A front mudguard has to turn with its wheel, so it is carried by the steering knuckle. This part joins the mudguard's post to the knuckle's top. The datum is the steering axis.

- Knuckle: flat top face with four M16 threads on a 98 mm circle, at 45° to the direction of travel.
- Kingpin: comes down through the part. Its shank is 59.95 mm, and its 128 mm flange must end up 30 mm above the knuckle. The same four screws hold it.
- Post: 25 mm thick plate, standing across the tractor from 90 to 205 mm inboard of the axis.
- Axle beam: its top is 70 mm below the knuckle's top face.
- Post, guard and spine weigh about 25 kg and shake at 5 g; the guard hangs 390 mm outboard of the post's root.
- Mud and stones.
- 20 a year, left and right.

The kingpin's flange decides the thickness: the part fills the 30 mm under it, so it is 30 mm S355 plate. For the mudguard alone that is plenty. Its guard and spine, 14 kg at 5 g on 390 mm, give about 270 N m, under 20 MPa near the flange.

Plasma cutting gives the outline. The 60 mm centre hole is then reamed to fit the kingpin's shank, and four 17.5 mm holes are drilled for the screws. No fixing of its own is needed, because the kingpin's screws clamp it.

Round the kingpin the plate is 144 mm wide with 60 mm corners, which covers the flange and leaves at least 19 mm outside each screw hole. From there it narrows to a 60 mm tongue that ends 215 mm inboard, 10 mm past the post. The post stands along the tongue's middle with room for a weld on both sides.

The plate is symmetrical, so one shape serves both wheels.

The part in CadQuery (millimetres):

```python
"""Mudguard foot. x is the direction of travel, y runs inboard from the steering axis."""

import cadquery as cq

CLEAR = {3: 3.4, 4: 4.5, 5: 5.5, 6: 6.6, 8: 9, 10: 11, 12: 13.5, 16: 17.5, 20: 22, 24: 25}
KINGPIN_BEARING = (50, 110, 42.25, 33)  # 32310
ARM_T = 30
KINGPIN_PCD = 98

result = (
    cq.Workplane("XY")
    .polyline([(72, -72), (72, 72), (30, 215), (-30, 215), (-72, 72), (-72, -72)])
    .close()
    .extrude(ARM_T)
    .edges("|Z and (not >Y)")
    .fillet(60)
    .edges("|Z and >Y")
    .fillet(15)
    .faces(">Z")
    .workplane(origin=(0, 0, 0))
    .hole(KINGPIN_BEARING[0] + 10)
    .faces(">Z")
    .workplane(origin=(0, 0, 0))
    .polarArray(KINGPIN_PCD / 2, 45, 360, 4)
    .hole(CLEAR[16])
)
```
